A roller screw ends in a flat tip, 20 mm across, with an M6 thread 14 deep. Design the piece that holds a stack of end-stop rings on that tip. The stack is 14.5 mm long, and a rubber ring in it lets it shorten by up to 1.5 mm at either end of travel; its bores are 10.1 mm and larger, and it must be able to turn. At one end of travel a nut pushes the stack away from the tip, with 500 N in homing and 13.5 kN at worst. At the other end a hollow rod closes over it: beyond the stack there is only a blind pocket, 20 mm in diameter and 14 deep. Three hundred a year.

A flanged sleeve with one M6 screw through it does the job. The body is 10 mm across and 14.5 long, the stack's own length, so tightening the screw clamps the sleeve and not the rings. The flange, 19 mm across and 5 thick, enters the 20 mm pocket. With a 6 mm screw head on top it uses 11 of the 14 mm at first touch, and 12.5 once the rubber is squeezed, which leaves 1.5 mm.

At 13.5 kN the screw sees 13,500 / 20.1 = 672 MPa, so it has to be class 12.9. The flange shears round the screw's 10 mm head at 86 MPa, which is fine for free-cutting steel turned from bar.

The weak spot is the body's end. Between the 6.6 mm bore and the chamfer only 32 mm² bears on the tip. A preload of 10 kN already makes 310 MPa there, so the worst push can lift the sleeve slightly. Homing, at 500 N, comes nowhere near that.

The model, in FreeCAD:

```python
"""Bumper sleeve."""

import FreeCAD as App
import Part
from FreeCAD import Vector

CLEARANCE = {2.5: 2.7, 3: 3.4, 4: 4.5, 5: 5.5, 6: 6.6, 8: 9}
STOP_T = 2.5
SLIP_T = 1
BUMPER_T = 6
CUP_Z = STOP_T + SLIP_T
BUMPER_Z = CUP_Z + STOP_T
SPOOL_D, SPOOL_L, SPOOL_FLANGE_D, SPOOL_FLANGE_T = 10, BUMPER_Z + BUMPER_T + STOP_T, 19, 5
SPOOL_OUTSIDE = [(SPOOL_D - 2 * 0.4, 0), (SPOOL_D, 0.4), (SPOOL_D, SPOOL_L), (SPOOL_FLANGE_D, SPOOL_L), (SPOOL_FLANGE_D, SPOOL_L + SPOOL_FLANGE_T)]
SPOOL_INSIDE = [(CLEARANCE[6], 0), (CLEARANCE[6], SPOOL_L + SPOOL_FLANGE_T)]


def half_section(outside, inside):
    """The face that revolves about Z into a turned piece."""
    points = [Vector(d / 2, 0, z) for d, z in outside + inside[::-1]]
    return Part.Face(Part.makePolygon(points + points[:1]))


sleeve = half_section(SPOOL_OUTSIDE, SPOOL_INSIDE).revolve(Vector(0, 0, 0), Vector(0, 0, 1), 360)

result = sleeve
Part.show(result)
```
